- Role: pass the push of a lift plate up into a wafer lift pin, and help the whole sink back by weight.
- Datum: the face where it bears on a plastic sleeve, distances downward.
- Sleeve, above the datum: 5.03 mm outside. Its socket is 2.6 mm in diameter for 3 mm, with a 0.25 mm mouth chamfer, then M2.5 × 0.45 to 9 mm. A 1 mm side hole, 10 mm above the datum, lets the air out of the socket's blind end. The plastic loosens when hot.
- Guide: a 5.3 mm bore, 16 mm long, starting about 4 mm below the datum at rest and 29 mm below it after a 25 mm lift.
- Plate: flat, perhaps slightly tilted, not fastened; contact at 49 mm.
- Load: 5 N along the axis.
- Mass: 6 to 10 g.
- In vacuum, with traces of etch gas; bake at 120 °C.
- Make 2,000 a year.

Weight and a clean sliding surface both point to steel. In 316L the piece is about 990 mm³ × 0.008 = 7.9 g. Bar bought ground at 5 mm needs no turning on the shank and leaves 0.15 mm a side in the guide.

The foot is a half ball of 2.5 mm radius. A plate tilted by 1° still touches within 2.5 × sin 1° = 0.04 mm of the axis, so side load stays small.

At the other end an 8 mm spigot engages nearly 5 mm of thread, which holds when the plastic loosens. Its 2.63 mm land is 0.03 mm tight in the socket; it centres the stem and locks the thread. The shoulder takes the thrust at about 0.5 MPa. A 0.2 mm root radius clears the socket's chamfer. Land, thread and shoulder are turned in one holding, and the spigot is masked while the rest is electropolished.

CAD program (CadQuery, mm):

```python
"""Stem. Origin at the shoulder that bears on the sleeve; z points down, toward the lift plate."""

from math import radians, tan
import cadquery as cq

ROD_D = 5  # sleeve and stem alike
STEM_FREE = 49
SPIGOT_D, SPIGOT_PITCH = 2.5, 0.45  # M2.5
SPIGOT_L = 8
LAND_D, LAND_L = 2.6, 2.5  # plain root of the spigot, which centres the stem
LAND_TIGHT = 0.03  # interference in the sleeve, which locks the thread
SPIGOT_ROOT_R = 0.2
EDGE = 0.15  # broken edges
LEAD_L = 0.5  # the land's lead-in starts this far short of LAND_L, and meets the thread after 0.18
LEAD_ANGLE = 20
BALL_R = ROD_D / 2

land_r = (LAND_D + LAND_TIGHT) / 2
lead_top = LEAD_L - LAND_L
lead_bottom = lead_top - (land_r - SPIGOT_D / 2) / tan(radians(LEAD_ANGLE))

stem = (
    cq.Workplane("XZ")
    .moveTo(ROD_D / 2 - EDGE, 0)
    .lineTo(ROD_D / 2, EDGE)
    .lineTo(ROD_D / 2, STEM_FREE - BALL_R)
    # Foot: a half ball, which meets the lift plate on the axis
    .tangentArcPoint((0, STEM_FREE), relative=False)
    .lineTo(0, -SPIGOT_L)
    # Spigot: thread, then land
    .lineTo(SPIGOT_D / 2 - SPIGOT_PITCH, -SPIGOT_L)
    .lineTo(SPIGOT_D / 2, SPIGOT_PITCH - SPIGOT_L)
    .lineTo(SPIGOT_D / 2, lead_bottom)
    .lineTo(land_r, lead_top)
    .lineTo(land_r, -SPIGOT_ROOT_R)
    .tangentArcPoint((land_r + SPIGOT_ROOT_R, 0), relative=False)
    .close()
    .revolve(360, (0, 0), (0, 1))
)

result = stem
```
